Wanted: the housing of a small worm gear that swings a robot's thumb. Datum: wheel axis (z), at mid-height of the wheel; x along the worm, y away from the frame.

- Worm axis at y −13.75; worm 11.8 mm across. Motor shoulder at x −14.1, nose 12.5 × 4 mm with a flat for an M2 set screw from +y.
- Bearing ring M12.5 × 0.5, from 4.2 to 6.7 mm past the shoulder. Far bush 4.5 mm outside, its 6 mm flange seated at x 5.9.
- Wheel sector 19.4 mm across, 6.2 mm high. Shaft bushes: 9 × 3.5 mm above, 5.5 × 4 mm below.
- A 2 mm stop pin at (−4.9, 4.1).
- Frame face at y −21: slot 5.5 × 4 mm at x −5.25, z 0; M2 screws at x −10 and −0.5, z ±9.1.
- The thumb's bracket turns 6.9 mm above mid-height and reaches back to y −10.2 at most.
- The hand's covers close in at the far end: keep clear beyond x 6.6 below z −4.1.

Peak torque is 0.95 N m at a pitch radius of 8.5 mm. 500 a year, greased.

The distance between worm and wheel decides how the teeth bear, so both axes are bored in one piece of 7075-T6. At peak torque the worm pushes along its axis with 0.95 / 0.0085 = 112 N, onto the ring one way and the far bush's flange the other. Both seats are in this block.

The worm goes in from the motor's end, through the ring's 12.05 mm core bore, so no split housing is needed. The wheel enters sideways through a slot 6.4 mm high, 0.1 mm clear on each face, and the shaft then goes down through both bushes and is pressed into the wheel between them. The arms round the shaft are 12.4 mm wide above and 10.4 mm below, which leaves at least 1.7 mm of wall outside the bushes, and 0.9 mm between the upper one and the stop pin.

The top lies 6.7 mm above mid-height, just under the bracket. Over the worm, beyond the bracket's reach, it is 0.5 mm higher, which gives the motor's seat a wall of 0.95 mm. Ears above and below take four M2 screws, and a key on the back locates the housing on the frame.

The model, in OpenSCAD:

```openscad
// Swivel housing. The wheel's axis stands at x 22, y 16.5, and its mid-height at z 27.1.

$fn = 96;
eps = 0.01;

PIN = 2;
PIN_HOLDS = 1.99;
LEAD_IN = 0.3;
CORNER = 1.6;  // inside corners, for a 3 mm cutter
SIDE_PLAY = 0.1;
M2 = 2;
SWIVEL = [22, 16.5];
SWIVEL_RANGE = [-88, 10];
// a set screw on the nose's flat holds the motor and clocks its lead
NOSE = 12.5;
NOSE_L = 4;
NOSE_FLAT = 5.7;
SET_SCREW = 3;
RING_CORE = 12.05;
RING_SPAN = [4.2, 6.7];
KEY = [5.5, 4, 0.8];
KEY_PLAY = 0.12;
EYE = 2.1;
MODULE = 1;
WHEEL_TEETH = 17;
WORM_D = 10.5;
WORM_L = 9;
TOOTH_STEP = 360 / WHEEL_TEETH;
WHEEL_R = MODULE * WHEEL_TEETH / 2;
CENTRES = WORM_D / 2 + WHEEL_R;
WORM_Y = SWIVEL[1] - CENTRES;
WORM_Z = 27.1;
SWIVEL_MOTOR_X = 7.9;
WORM_COLLAR = [5, 0.4];
WORM_BUSH = [3, 4.5, 3.5];
WORM_FLANGE = [6, 1];
WHEEL_FACE = 6.2;
SECTOR = [-1, 4];  // the first and the last tooth
STOP_PIN = 6.4;    // the pin's distance from the axis
OVERRUN = 1;       // the degrees past each end at which the wheel meets it
UPPER_BUSH = [7, 9, 3.5];
LOWER_BUSH = [4, 5.5, 4];
GEAR_BACK = -4.5;
GEAR_FRONT = WORM_Y + NOSE_FLAT + SET_SCREW;
GEAR_ARMS = [5.2, 6.2];
GEAR_HOLLOW = 3.1;
WHEEL_SLOT = WHEEL_FACE + 2 * SIDE_PLAY;
low = WORM_Z - WHEEL_SLOT / 2;
high = WORM_Z + WHEEL_SLOT / 2;
z0 = low - LOWER_BUSH[2];
z1 = high + UPPER_BUSH[2];
GEAR_ROOF = [5.7, 0.5];        // over the worm, up to that y, the top is higher
WHEEL_ROOM = [14.3, 7.2, 9.7]; // the window's start, its floor, and the slot's floor beside it
GEAR_EAR = [9.5, 24, 0, 4.8];
GEAR_SCREWS = [for (x = [12, 21.5], z = [-9.1, 9.1]) [x, WORM_Z + z]];
GEAR_KEY_X = 16.75;
GEAR_STEP = [28.6, 23];        // the corner that is cut away for the covers: from x, up to z
FAR = 150;

WORM_MESH = SWIVEL[0] - SWIVEL_MOTOR_X;
WORM_SEAT = WORM_MESH + WORM_L / 2 + WORM_COLLAR[1] + WORM_FLANGE[1];  // the floor under the bush's flange
GEAR_END = SWIVEL_MOTOR_X + WORM_SEAT + WORM_BUSH[2] - WORM_FLANGE[1];

SECTOR_FROM = (SECTOR[0] - 0.5) * TOOTH_STEP;
PIN_HALF = asin(PIN / 2 / STOP_PIN);
STOP_ANGLE = 360 + SECTOR_FROM + SWIVEL_RANGE[0] - OVERRUN - PIN_HALF;
STOP_AT = SWIVEL + STOP_PIN * [cos(STOP_ANGLE - 90), sin(STOP_ANGLE - 90)];


// A hole up along z in narrowing steps of [diameter, depth], with a 90 degree mouth of that diameter.
module hole(steps, mouth = 0) {
    for (step = steps)
        translate([0, 0, -eps])
            cylinder(d = step[0], h = step[1] + eps);
    if (mouth > 0)
        translate([0, 0, -eps])
            cylinder(d1 = mouth + 2 * eps, d2 = steps[0][0], h = (mouth - steps[0][0]) / 2 + eps);
}

// In line along x: the seat for the motor's nose, the thrust ring's thread, and its core hole. The set screw comes from +y.
module motor_seat(length) {
    rotate([0, 90, 0])
        hole([[NOSE, RING_SPAN[1] + 0.3], [RING_CORE, length]], mouth = NOSE + LEAD_IN);
    translate([NOSE_L / 2, NOSE_FLAT + SET_SCREW, 0])
        rotate([90, 0, 0])
            hole([[M2, SET_SCREW]]);
}

module key_outline(play = 0) {
    hull()
        for (side = [-1, 1])
            translate([0, side * (KEY[0] - KEY[1]) / 2])
                circle(d = KEY[1] + play);
}

// The swivel housing from above, with an arm of that radius round the shaft.
module gear_outline(arm) {
    side = STOP_AT[0] - EYE;
    hull() {
        translate([side, GEAR_BACK]) square(1);
        translate([GEAR_END - 2, GEAR_BACK + 2]) circle(2);
        translate([GEAR_END - 2, WHEEL_ROOM[1]]) circle(2);
        translate(SWIVEL) circle(arm);
        translate(STOP_AT) circle(EYE);
    }
    translate([SWIVEL_MOTOR_X, GEAR_BACK])
        square([STOP_AT[0] - SWIVEL_MOTOR_X, GEAR_FRONT - GEAR_BACK]);
    // the hollow between the motor's end and the arm
    difference() {
        translate([side - GEAR_HOLLOW, GEAR_FRONT - eps])
            square(GEAR_HOLLOW + eps);
        translate([side - GEAR_HOLLOW, GEAR_FRONT + GEAR_HOLLOW])
            circle(GEAR_HOLLOW);
    }
}

// Room for the wheel, from x on and from y = floor_y to the front.
module wheel_room(from, floor_y) {
    translate([0, 30, 0])
        rotate([90, 0, 0])
            linear_extrude(30 - floor_y)
                offset(r = CORNER)
                    translate([from + CORNER, low + CORNER])
                        square([FAR, WHEEL_SLOT - 2 * CORNER]);
}

module body() {
    difference() {
        union() {
            // the arms part inside the wheel's slot
            translate([0, 0, z0])
                linear_extrude(WORM_Z - z0 + eps)
                    gear_outline(GEAR_ARMS[0]);
            translate([0, 0, WORM_Z])
                linear_extrude(z1 + GEAR_ROOF[1] - WORM_Z)
                    gear_outline(GEAR_ARMS[1]);
        }
        translate([0, GEAR_ROOF[0], z1])
            cube(FAR);
        translate([GEAR_STEP[0], -10, 0])
            cube([FAR, 40, GEAR_STEP[1]]);
    }
    // both ears, in one block through the body
    translate([GEAR_EAR[0], GEAR_BACK, z0 - GEAR_EAR[3]])
        cube([GEAR_EAR[1] - GEAR_EAR[0], GEAR_EAR[2] - GEAR_BACK, z1 - z0 + 2 * GEAR_EAR[3]]);
    translate([GEAR_KEY_X, GEAR_BACK + eps, WORM_Z])
        rotate([90, 0, 0])
            linear_extrude(KEY[2] + eps)
                key_outline(-KEY_PLAY);
}

difference() {
    body();

    wheel_room(WHEEL_ROOM[0], WHEEL_ROOM[1]);
    wheel_room(WHEEL_ROOM[0] - 2, WHEEL_ROOM[2]);

    translate([SWIVEL_MOTOR_X, WORM_Y, WORM_Z]) {
        motor_seat(WORM_SEAT);
        translate([WORM_SEAT, 0, 0])
            rotate([0, 90, 0])
                hole([[WORM_BUSH[1], WORM_BUSH[2]]], mouth = WORM_BUSH[1] + LEAD_IN);
    }

    translate([SWIVEL[0], SWIVEL[1], z1])
        rotate([180, 0, 0])
            hole([[UPPER_BUSH[1], z1 - WORM_Z], [LOWER_BUSH[1], z1 - z0 + eps]], mouth = UPPER_BUSH[1] + LEAD_IN);
    translate([STOP_AT[0], STOP_AT[1], z1])
        rotate([180, 0, 0])
            hole([[PIN_HOLDS, z1 - z0 + eps]], mouth = PIN_HOLDS + LEAD_IN);

    for (screw = GEAR_SCREWS)
        translate([screw[0], GEAR_BACK, screw[1]])
            rotate([-90, 0, 0])
                hole([[M2, GEAR_EAR[2] - GEAR_BACK + eps]], mouth = M2 + LEAD_IN);
}
```
